A 13.5 kg reactor stands on a steel plate, and this part clamps the front of its lower yoke and carries half the weight, 130 N with jolts. Measured from the middle of its length, outwards from its core-side face and up from the plate, it meets two M8 clamp bolts in 10 mm insulating tubes at ±80 mm and 23 mm up, and two M8 floor screws at ±100 mm and 23.5 mm out, whose holes may be 5 mm off from front to back; coil formers hang down to 40.8 mm above the plate. It also needs a place for an M6 earth screw reached from the front, in a dry cabinet, and 6,000 are made a year.

The floor screws lie outside the core, so an angle with its flange turned outwards does the job: the web clamps the yoke and passes the weight straight down to the plate. It is 2 mm galvanised steel, 240 mm long, blanked, pierced and bent with a 2 mm inside radius.

The web is 39 mm high, which leaves 1.8 mm under the coil formers. The flange reaches 40 mm. Its 10 x 22 mm slots run front to back and give an M8 screw 7 mm each way, more than the 5 mm asked. They start 8.5 mm beyond the bend, so bending does not distort them.

The clamp holes are 10.5 mm, to pass the tubes. The 6.5 mm earth hole sits in the web at 108 mm, 28 mm from the nearest clamp bolt, so a ring terminal clears that bolt's washer. The flange's free corners are rounded to 10 mm.

The part in CadQuery (millimetres):

```python
"""Front foot rail."""

import cadquery as cq

LIMB_PITCH = 80
STACK = 51
YOKE_H = 40
YOKE_LIFT = 3
BLOCKS, BLOCK_H = 3, 31  # blocks in a limb
GAP_T, BOND = 0.8, 0.05  # the gap plate under each block, and each film of epoxy
TRIM_T = 0.6
BLOCK_PITCH = BLOCK_H + GAP_T + 2 * BOND
LIMB_H = BLOCKS * BLOCK_PITCH - BOND
WINDOW_Z, WINDOW_H = YOKE_LIFT + YOKE_H, LIMB_H + TRIM_T
BOLT_Z = (WINDOW_Z - YOKE_H / 2, WINDOW_Z + WINDOW_H + YOKE_H / 2)
TUBE_D = 10
BOLT_HOLE = TUBE_D + 0.5  # in yokes, straps and rails
STRAP_T = 1
RAIL_L, RAIL_H, RAIL_T, BEND_R = 240, 39, 2, 2
RAIL_Y = STACK / 2 + STRAP_T
FOOT_REACH, FOOT_CORNER = 40, 10
MOUNT_X, MOUNT_Y, SLOT_W, SLOT_L = 200, 100, 10, 22  # slots for M8 screws into the mounting plate
EARTH_X, EARTH_Z, EARTH_D = 108, 19, 6.5  # for the installer's M6 earth screw; the left bolts and the straps bond the rest of the frame to this rail


def angle_rail(reach, corner):
    """An angle with its web's back on y = 0 and its flange's outer face on z = 0."""
    rail = (
        cq.Workplane("YZ")
        .polyline([(0, 0), (0, RAIL_H), (-RAIL_T, RAIL_H), (-RAIL_T, RAIL_T), (-reach, RAIL_T), (-reach, 0)])
        .close()
        .extrude(RAIL_L / 2, both=True)
        .edges(cq.selectors.NearestToPointSelector((0, -RAIL_T, RAIL_T)))
        .fillet(BEND_R)
        .edges(cq.selectors.NearestToPointSelector((0, 0, 0)))
        .fillet(BEND_R + RAIL_T)
        .edges("|Z and <Y")
        .fillet(corner)
    )
    bolts = (
        cq.Workplane("XZ")
        .pushPoints([(-LIMB_PITCH, BOLT_Z[0]), (LIMB_PITCH, BOLT_Z[0])])
        .circle(BOLT_HOLE / 2)
        .extrude(RAIL_T)
    )
    return rail.cut(bolts)


def make_rear_foot_rail():
    slot_y = RAIL_Y - MOUNT_Y / 2
    slots = (
        cq.Workplane("XY")
        .pushPoints([(-MOUNT_X / 2, slot_y), (MOUNT_X / 2, slot_y)])
        .slot2D(SLOT_L, SLOT_W, 90)
        .extrude(RAIL_T)
    )
    return angle_rail(FOOT_REACH, FOOT_CORNER).cut(slots)


earth = cq.Workplane("XZ").center(EARTH_X, EARTH_Z).circle(EARTH_D / 2).extrude(RAIL_T)

result = make_rear_foot_rail().cut(earth)
```
